This part frames the operator's console in the side of a shop-floor cart. The console is a tub of 2 mm sheet, open towards the operator; its mouth is 424 x 184 mm inside. Take the middle of that mouth as datum. The frame has to carry the tub, about 3 kg with its switches and screen, and hide the gaps round it.

To the left and right, side panels 3 mm thick end at 216 from the middle. Above, the cart's channel begins at +102, flush with the panels. Below, nothing closes the side down to -118. Behind the panels are M6 threads at 228 to each side, at heights +82 and -100. People lean on it and press buttons, and sleeves brush past. Dry hall, 50 a year.

A flat ring does all of this, so I cut it from 2 mm DC01 by laser, the same sheet as the tub. The two can then be welded and painted as one console.

The opening is 424 x 184, flush with the inside of the tub's mouth, so there is no ledge to collect dirt. The outside is 480 x 224. At the sides that laps 24 mm over the panels and covers the gap beside the tub. At the top it reaches +112, 10 mm over the channel. At the bottom it ends at -112, just above the panels' lower edge.

Four 6.6 mm holes match the threads. The screws pass through ring and panel into the posts, so they clamp the panels' ends as well. Each hole's centre is 12 mm from the outer edge and 16 from the opening. The outer corners are rounded by 3 mm for the sleeves.

CAD program (build123d, mm):

```python
"""Console bezel."""

from build123d import *

SCREW_LOW, SCREW_HIGH = 78, 260  # heights of the two rows of screws
POST_PAIR = 12
SIDE_SEAM_POST = 240
CONSOLE_Z, CONSOLE_W, CONSOLE_H, CONSOLE_T = 178, 424, 184, 2  # inside the recess
BEZEL_W, BEZEL_H = 480, 224
CLEAR = {3: 3.4, 4: 4.5, 5: 5.5, 6: 6.6, 8: 9, 10: 11, 12: 13.5, 16: 17.5}  # ISO 273
BOTH = (1, -1)
ON_FLOOR = (Align.CENTER, Align.CENTER, Align.MIN)


def plate(length, width, thickness, holes=(), radius=0):
    """A flat rectangle standing on z = 0, with holes (x, y, diameter)."""
    with BuildPart() as part:
        with BuildSketch():
            if radius:
                RectangleRounded(length, width, radius)
            else:
                Rectangle(length, width)
            for x, y, d in holes:
                with Locations((x, y)):
                    Circle(d / 2, mode=Mode.SUBTRACT)
        extrude(amount=thickness)
    return part.part


def top_and_bottom(*us):
    return [(u, z) for u in us for z in (SCREW_LOW, SCREW_HIGH)]


BEZEL_SCREWS = top_and_bottom(SIDE_SEAM_POST - POST_PAIR)

with BuildPart() as part:
    add(plate(BEZEL_W, BEZEL_H, CONSOLE_T, [(s * u, z - CONSOLE_Z, CLEAR[6]) for s in BOTH for u, z in BEZEL_SCREWS], radius=3))
    Box(CONSOLE_W, CONSOLE_H, CONSOLE_T, align=ON_FLOOR, mode=Mode.SUBTRACT)

result = part.part
```
